A vehicle charges through two brass pins that a crank presses down on floor electrodes. Design the block that guides them. Datum: on a steel bracket's flat underside, 200 mm wide, midway across it and on the line through both pins' axes; x across, z up. The flat runs from y = -40 to 92.

- Contact pins, 19.85 mm in diameter, slide vertically at x = ±70. They are live at 48 V and carry 100 A; the bracket is bolted to the chassis.
- Two steel rods, 11.85 mm, slide at x = ±30 and keep the pins' crossbar level. Stroke 36 mm.
- If only one pin meets an electrode, it pushes up with 85 N.
- The bracket has 9 mm holes at (0, ±15) for M8 screws from above.
- Pins and rods pass up through the bracket, in openings of 36 and 22 mm. Round each rod an 18 mm return spring stands on the block, and presses it with less than 50 N.
- With the pins raised, their 44 mm heads stand 53 mm below the bracket.
- Grinding dust; no oil can be used.

Thirty vehicles a year, one block each.

The block must insulate live pins and let brass and steel slide dry. Acetal does both, so no bushes are needed. At 30 a year it is sawn from bar, then reamed and tapped in a drill jig.

Bores of 20 and 12 mm leave 0.15 mm of play, room for dust and for the plastic's growth with heat. Their lower mouths are chamfered for assembly.

With one pin loaded, 85 N × 70 mm = 6 N m tries to tilt the crossbar. Over an effective 20 mm of a 30 mm high block, that is 300 N, shared by two rods: little more than 1 MPa on the plastic. The height also leaves 23 mm above the raised pin heads.

The block is 200 × 50 mm, as wide as the bracket, with 20 mm of material outside each pin bore. Two M8 threads are cut straight into it, right through.

The part in FreeCAD (millimetres):

```python
"""Contact guide. The origin is the middle of the block, 15 mm below the bracket's underside; z is up."""

import FreeCAD as App
import Part
from FreeCAD import Vector

SIDES = (-1, 1)  # left, right; or rear, front
UP = Vector(0, 0, 1)
DOWN = Vector(0, 0, -1)
LEAD_IN = 0.5
PIN_DX = 70
CONTACT_GUIDE = (200, 50, 30)
GUIDE_SCREW_DY = 15
CONTACT_BORE = 20
YOKE_ROD_DX = 30
YOKE_ROD_BORE = 12


def holes(shape, points, d, depth, up=UP):
    """Holes into a face that looks along up."""
    for p in points:
        shape = shape.cut(Part.makeCylinder(d / 2, depth, Vector(*p), up * -1))
    return shape


def lead_ins(shape, points, d, up=UP):
    for p in points:
        shape = shape.cut(Part.makeCone(d / 2 + LEAD_IN, d / 2 - LEAD_IN, 2 * LEAD_IN, Vector(*p), up * -1))
    return shape


def seats(shape, points, d, depth, up=UP):
    """Bores that fit, with their lead-in."""
    shape = holes(shape, points, d, depth, up)
    return lead_ins(shape, points, d, up)


length, width, height = CONTACT_GUIDE
guide = Part.makeBox(length, width, height, Vector(-length / 2, -width / 2, -height / 2))
guide = seats(guide, [(s * PIN_DX, 0, -height / 2) for s in SIDES], CONTACT_BORE, height, DOWN)
guide = seats(guide, [(s * YOKE_ROD_DX, 0, -height / 2) for s in SIDES], YOKE_ROD_BORE, height, DOWN)
guide = holes(guide, [(0, s * GUIDE_SCREW_DY, height / 2) for s in SIDES], 8, height)

result = guide.removeSplitter()
Part.show(result)
```
